- This part separates the two bins of an outdoor squirrel feeder and helps to hang the floor from the back board.
- Datum: the floor's underside, at its front edge, in the divider's middle plane; x right, y back, z up.
- Floor: top at z = 15, with holes for 3 × 35 mm screws from below at y = 30 and 85.
- Back board: 15 mm thick, front face at y = 108, holes for 3 × 35 mm screws at z = 60 and 135.
- Rails: one butts against each side at x = ±7.5, centred on y = 7.5, z = 118.5. One 6 × 40 mm dowel serves both.
- Panes: one each side, 2 mm thick and 99 mm wide, in the plane y = 16.5. They slide out upward and need 1 to 2 mm of play in width. Their far edges run in grooves that end at x = ±104.
- Lids: the undersides pass through y = 0, z = 152.5 and rise 5.5° to the rear. They must touch only at the front.
- Load: 35 N from the floor, which runs on under both bins. 5,000 a year.

Two panes, two rails and two lids meet on this one board, so its thickness matters most.

- It is 15 mm pine with upright grain. A groove 3 mm wide and 4 mm deep in each face leaves 7 mm of wood between them.
- From groove floor to groove floor each pane has 104 - 3.5 = 100.5 mm, which is 1.5 mm of play.
- The grooves run the full height, so the panes lift out at the top and the cutter passes straight through.
- The top slopes 5°, half a degree less than the lids. They rest on the front corner and stand about 0.9 mm clear at the rear.
- A 6 mm hole goes right through for the shared dowel.
- Two 2 mm pilots in the foot and two in the rear edge are 21 mm deep, for 20 mm of screw. The floor's 35 N pulls about 18 N on each foot screw.

The board is sawn to the slope, grooved on both faces and drilled in a jig.

The part in CadQuery (millimetres):

```python
"""Divider."""

from math import radians, tan
import cadquery as cq

BOARD = 15
DEPTH = 108
SLOPE = 5  # of the walls' tops
FRONT_H = 152.5
REAR_H = FRONT_H + DEPTH * tan(radians(SLOPE))
RAIL_TOP = 126
RAIL_Y = BOARD / 2
RAIL_Z = RAIL_TOP - BOARD / 2
DOWEL_D = 6
GROOVE_W = 3
GROOVE_DEPTH = 4
GROOVE_Y = BOARD + GROOVE_W / 2
BODY_PILOT_D, BODY_PILOT_DEPTH = 2, 21
DIVIDER_SCREW_Y = (30, 85)
BACK_SCREW_Z = (60, 135)  # close together: above and below them the back is free to swell and shrink


def upright(*grooved):
    """Sloped board, grain upright, grooved on the given sides (-1, 1). Origin: middle of its front foot."""
    return (
        cq.Workplane("YZ")
        .polyline([(0, 0), (DEPTH, 0), (DEPTH, REAR_H), (0, FRONT_H)])
        .close()
        .extrude(BOARD / 2, both=True)
        .copyWorkplane(cq.Workplane("XY"))
        .pushPoints([(side * (BOARD - GROOVE_DEPTH) / 2, GROOVE_Y) for side in grooved])
        .rect(GROOVE_DEPTH, GROOVE_W)
        .cutBlind(REAR_H)
        .copyWorkplane(cq.Workplane("XZ", origin=(0, DEPTH, 0)))
        .pushPoints([(0, z) for z in BACK_SCREW_Z])
        .circle(BODY_PILOT_D / 2)
        .cutBlind(BODY_PILOT_DEPTH)
    )


divider = (
    upright(-1, 1)
    .copyWorkplane(cq.Workplane("YZ"))
    .pushPoints([(RAIL_Y, RAIL_Z)])
    .circle(DOWEL_D / 2)
    .cutThruAll()
    .copyWorkplane(cq.Workplane("XY"))
    .pushPoints([(0, y) for y in DIVIDER_SCREW_Y])
    .circle(BODY_PILOT_D / 2)
    .cutBlind(BOARD + BODY_PILOT_DEPTH)
    # it stands on the floor board
    .cut(cq.Workplane("XY").box(BOARD, DEPTH, BOARD, centered=(True, False, False)))
)

result = divider
```
